At the free end of each rubber track of a window cleaning robot the belt turns round an idler. The belt is 17 mm wide, with 1.2 mm teeth at 5 mm pitch on its inner side. Its body is 2.5 mm thick, with the pitch line 0.4 mm above the foot of the teeth. The wheel's axis lies 18 mm above the glass. It turns on a fixed steel axle, 6 mm across, between two faces 20 mm apart, at about 54 rpm in grease. Belt pull and the robot's suction load it with about 50 N, and up to 90 N if the track jams. An acetal flange ring will be welded into each side, with a 24.4 mm spigot 2.3 mm deep; the rings' inner faces stand 17.6 mm apart. The belt must run in the middle by itself. We need 100,000 a year.

With 18 mm to the glass and a 2.5 mm belt, the wheel is 31 mm across. Its pitch line then has a circumference of 100 mm, which makes 20 teeth.

Acetal slides well on steel, so the bore itself is the bearing: even if only the middle third of it carries, 90 N on 6 x 6.5 mm is 2.3 MPa. It also welds to the flange rings. The bore is cored from both ends and is narrowest in the middle, at 6.2 mm. The hub is 19.6 mm long and leaves 0.2 mm a side.

The part is injection moulded and parts in the middle of its width. The toothed rim tapers 0.5 degrees to either side, which frees it from the mould and crowns it, so the belt centres itself. A 1.6 mm web with four ribs a side joins rim and hub without thick sections. The gate lies in a 0.5 mm well in the hub's face, so its stub can't rub.

The part in FreeCAD (millimetres):

```python
"""Idler."""

import FreeCAD as App
import Part
from FreeCAD import Vector
from math import atan2, copysign, pi, radians, tan

DRAFT, LEAN = 1, 0.7  # degrees: on walls, and on ribs, bosses and bores
WHEEL_TEETH = 20
WHEEL_D = 31
BELT_TOOTH = 1.2
WHEEL_HALF = 8.8
WHEEL_BORE = 24.4
AXLE_PLAY = 0.2
WHEEL_WEB, WHEEL_CROWN = 1.6, 0.5  # the wheels' teeth are drafted from the middle, in degrees, which centres the belt
IDLER_AXLE_D = 6
IDLER_AXLE_L = 20
GATE_WELL_DEPTH = 0.5
HUB_GATE_R = 4.1
HUB_WELL_D = 3.6
ORIGIN, Z = Vector(0, 0, 0), Vector(0, 0, 1)


def rounds(d, z0, z1, angle=0, x=0):
    """A boss or hole along z, d across at z0; with an angle it narrows toward z1."""
    height = abs(z1 - z0)
    base, way = Vector(x, 0, z0), Vector(0, 0, copysign(1, z1 - z0))
    if not angle:
        return Part.makeCylinder(d / 2, height, base, way)
    far = d / 2 - height * tan(radians(angle))
    return Part.makeCone(d / 2, far, height, base, way)


def waisted_bore(pin, z0, z1):
    """A plain, greased bearing on a pin, cored from both ends."""
    middle = (z0 + z1) / 2
    return [rounds(pin + AXLE_PLAY, middle, end, -LEAN) for end in (z0, z1)]


IDLER_HALF = IDLER_AXLE_L / 2 - 0.2


def belt_tooth(width, grow, z):
    """The outline of a tooth of the belt at the rim, pointing to -x, with its flanks and tip moved out by grow."""
    x0 = WHEEL_D / 2 - 0.15
    slope = atan2(0.35, BELT_TOOTH - 0.25)
    flank = [
        (0.4, width / 2 + 0.35 + grow),
        (-0.25 - grow * tan(slope / 2), width / 2 + 0.35 + grow),
        (-BELT_TOOTH - grow, width / 2 + grow * tan((pi / 2 - slope) / 2)),
    ]
    points = [Vector(x0 + x, y, z) for x, y in flank + [(x, -y) for x, y in flank[::-1]]]
    return Part.makePolygon(points + points[:1])


def wheel_blank(hub, hub_half):
    """What drive wheel and idler share: toothed rim, web, ribs and hub. A cover on each side gives the flanges."""
    # toothed rim
    wheel = rounds(WHEEL_D, 0, WHEEL_HALF, WHEEL_CROWN)
    grow = WHEEL_HALF * tan(radians(WHEEL_CROWN))
    gap = Part.makeLoft([belt_tooth(2, 0, 0), belt_tooth(2, grow, WHEEL_HALF)], True, True)
    wheel = wheel.cut([gap.rotated(ORIGIN, Z, i * 360 / WHEEL_TEETH) for i in range(WHEEL_TEETH)])

    # pockets between the ribs, down to the web
    top, web = WHEEL_HALF - 2.5, WHEEL_WEB / 2
    wheel = wheel.cut(rounds(WHEEL_BORE, WHEEL_HALF, top))
    narrow = 1.2 / 2
    wide = narrow + (top - web) * tan(radians(DRAFT))
    section = [(-wide, web), (wide, web), (narrow, top), (-narrow, top), (-wide, web)]
    profile = Part.makePolygon([Vector(-WHEEL_D / 2, y, z) for y, z in section])
    rib = Part.Face(profile).extrude(Vector(WHEEL_D, 0, 0))
    pockets = rounds(WHEEL_BORE, top, web, DRAFT)
    for angle in (0, 90):
        pockets = pockets.cut(rib.rotated(ORIGIN, Z, angle))
    wheel = wheel.cut(pockets)

    # hub
    wheel = wheel.fuse(rounds(hub, hub_half, 0, -LEAN)).removeSplitter()
    wheel = wheel.fuse(wheel.mirror(ORIGIN, Z)).removeSplitter()
    return wheel.cut(rounds(HUB_WELL_D, hub_half, hub_half - GATE_WELL_DEPTH, 60, HUB_GATE_R))


wheel = wheel_blank(IDLER_AXLE_D + 3.8, IDLER_HALF)
for bore in waisted_bore(IDLER_AXLE_D, -IDLER_HALF, IDLER_HALF):
    wheel = wheel.cut(bore)
wheel = wheel.cut(rounds(IDLER_AXLE_D + 1.2, -IDLER_HALF, -IDLER_HALF + 0.5, 45))

result = wheel.removeSplitter()
Part.show(result)
```
